Four of these a machine, 1,200 a year, tie the 5 kg sheet cabinet of a counter-top noodle machine to its 6 mm floor plate, one in each corner, among flour and wash water. Measured from the point where the inner faces of two walls meet the plate's top, the end wall's M5 bolt enters 25 mm along and 13 mm up, the side wall's two enter 15 mm along and 13 and 115 mm up, and an 8 mm hole in the plate lies 25 mm along the wall that leads off anticlockwise (seen from above) and 15 mm in from it. That wall is an end wall at two corners and a side wall at the other two; the deck is 127 mm up, folded walls can stand a millimetre out of place, and no nut can be held once the cabinet is on.

The two walls swap sides from corner to corner, so a post drilled for one corner would not fit the next. I put all three wall holes in both legs, and one part then serves all four corners.

It is laser-cut from 4 mm S235, bent to a 40 x 40 mm angle and painted. Four millimetres give an M5 thread five turns, so every hole is tapped directly and no nut is needed. The holes are drilled and tapped after bending, not laser-cut: two of them come within 2.5 mm of the foot's bend, which would pull them oval.

A foot 28 mm wide and 22 mm deep is bent in from the bottom of one leg. A relief 4 mm wide separates its bend from the corner's. It is 9 mm high, which clears the bend, as that ends 8 mm up, and leaves 2.5 mm of steel beside the thread 15 mm along and 13 mm up, which holds the side wall at two of the corners. A relief 12 mm high would leave only 0.7 mm there. The foot's M5 bolt comes up through the plate's 8 mm hole and can shift 1.5 mm each way. The wall bolts therefore draw the post against the walls first, and the foot is tightened last.

At 124 mm high it stays about 3 mm under the deck.

CAD program (CadQuery, mm):

```python
"""Corner post. A bent angle on a tapped foot."""

import cadquery as cq

FOOT_H, CHASSIS_T = 25, 6
FLOOR_Z = FOOT_H + CHASSIS_T
POST, POST_T, POST_H, POST_HOLE, SIDE_HOLE, POST_Z = 40, 4, 124, 25, 15, (44, 146)  # corner angles; the cabinet's screws in the end and the side walls, and their heights above the counter, which lies FLOOR_Z below the post's origin
POST_FOOT = 22
POST_FOOT_HOLE = 15


def strip(plane, width, height, t):
    """The section of a bent sheet, its outer faces on the plane's axes; the inside radius is t."""
    return (
        plane.moveTo(width, 0)
        .lineTo(2 * t, 0)
        .tangentArcPoint((0, 2 * t), relative=False)
        .lineTo(0, height)
        .lineTo(t, height)
        .lineTo(t, 2 * t)
        .tangentArcPoint((2 * t, t), relative=False)
        .lineTo(width, t)
        .close()
    )


relief = 2 * POST_T + 1  # its height: 1 above the foot's bend, and well below the thread at SIDE_HOLE
start, holes = 3 * POST_T, [(POST_HOLE, POST_Z[0]), *[(SIDE_HOLE, z) for z in POST_Z]]

post = strip(cq.Workplane("XY", origin=(0, 0, 1)), POST, POST, POST_T).extrude(POST_H - 1)

# room for the foot's bend, and its relief
post = post.cut(cq.Workplane("XY").box(POST, POST_T, relief, centered=False).translate((2 * POST_T, 0, 0)))

foot = strip(cq.Workplane("YZ", origin=(start, 0, 0)), POST_FOOT, relief, POST_T).extrude(POST - start)
post = post.union(foot)

screws = [(along, z - FLOOR_Z) for along, z in holes]
post = (
    post.cut(cq.Workplane("XY").center(POST_HOLE, POST_FOOT_HOLE).circle(5 / 2).extrude(POST_T))
    .cut(cq.Workplane("XZ").pushPoints(screws).circle(5 / 2).extrude(-POST_T))
    .cut(cq.Workplane("YZ").pushPoints(screws).circle(5 / 2).extrude(POST_T))
)

result = post
```
